Atmospheric pressure would bend the flat walls of our freeze dryer's chamber too far. Please design the stiffener that goes round it; each machine has two, so 600 a year.

The chamber is a box of 6 mm stainless 304, 396 mm wide and 376 mm high outside, with 18 mm corners. It's folded, so its size varies a little, and the stiffener has to slide over it from the front. Halfway up each side runs a weld seam, its bead up to 2 mm proud and 10 mm wide.

Each stiffener supports up to 112 mm of the chamber's length against 0.1 MPa, over a span of 390 mm. Keep the stress under two thirds of yield. There are 27 mm free above the chamber and 35 mm below. Spilt water and wiping are all it meets.

Alone, the 6 mm wall would see 0.1 x 390² / (2 x 6²) = 211 MPa, about its yield. A closed ring stiffens all four sides and carries the bending round the corners.

It is laser-cut in one piece from 6 mm stainless 304, like the chamber, so it welds to it and is passivated with it. The ring is 21 mm deep and stands 22 mm off the wall, within the room above. The load gives 0.1 x 112 x 390² / 12 = 142 N m. Ring and wall together have about 29,000 mm⁴, so the outer edge, 22.7 mm from the neutral axis, sees some 111 MPa. That is below two thirds of yield, 140 MPa, and remains to be tested.

The opening leaves 1 mm all round for sliding on. Six lands, 8 mm wide, bridge that gap above and below; they centre the ring in height and are quickly filed to fit.

At the seams, notches 14 mm high clear the beads. They take 2 mm of depth at mid-side, where the bending is about half that at the corners.

CAD program (OpenSCAD, mm):

```openscad
// Rib.

$fn = 96;

AXIS = 487;
ROOM_W = 384;
ROOM_H = 364;
ROOM_R = 12;
PLATE = 6;
RING_GAP = 1;
WALL = ROOM_W / 2 + PLATE;
RIB = 22;

half_width = WALL + RIB;

module rounded_rectangle(w, h, r) {
    offset(r = r)
        square([w - 2 * r, h - 2 * r], center = true);
}

// The plane at that y, drawn in x and z; it looks toward -y.
module front(y) {
    translate([0, y, 0])
        rotate([90, 0, 0])
            children();
}

module ring_profile() {
    difference() {
        rounded_rectangle(2 * half_width, ROOM_H + 2 * (PLATE + RIB), 20);
        rounded_rectangle(2 * (WALL + RING_GAP), ROOM_H + 2 * (PLATE + RING_GAP), ROOM_R + PLATE + RING_GAP);
        rounded_rectangle(2 * WALL + 6, 14, 2);  // clears the beads of the shell's seams
    }
    // small lands centre it, and are filed to fit
    for (x = [-150, 0, 150], side = [-1, 1])
        translate([x, side * (ROOM_H / 2 + PLATE + RING_GAP)])
            square([8, 2 * RING_GAP], center = true);
}

front(PLATE)
    linear_extrude(height = PLATE)
        translate([0, AXIS])
            ring_profile();
```
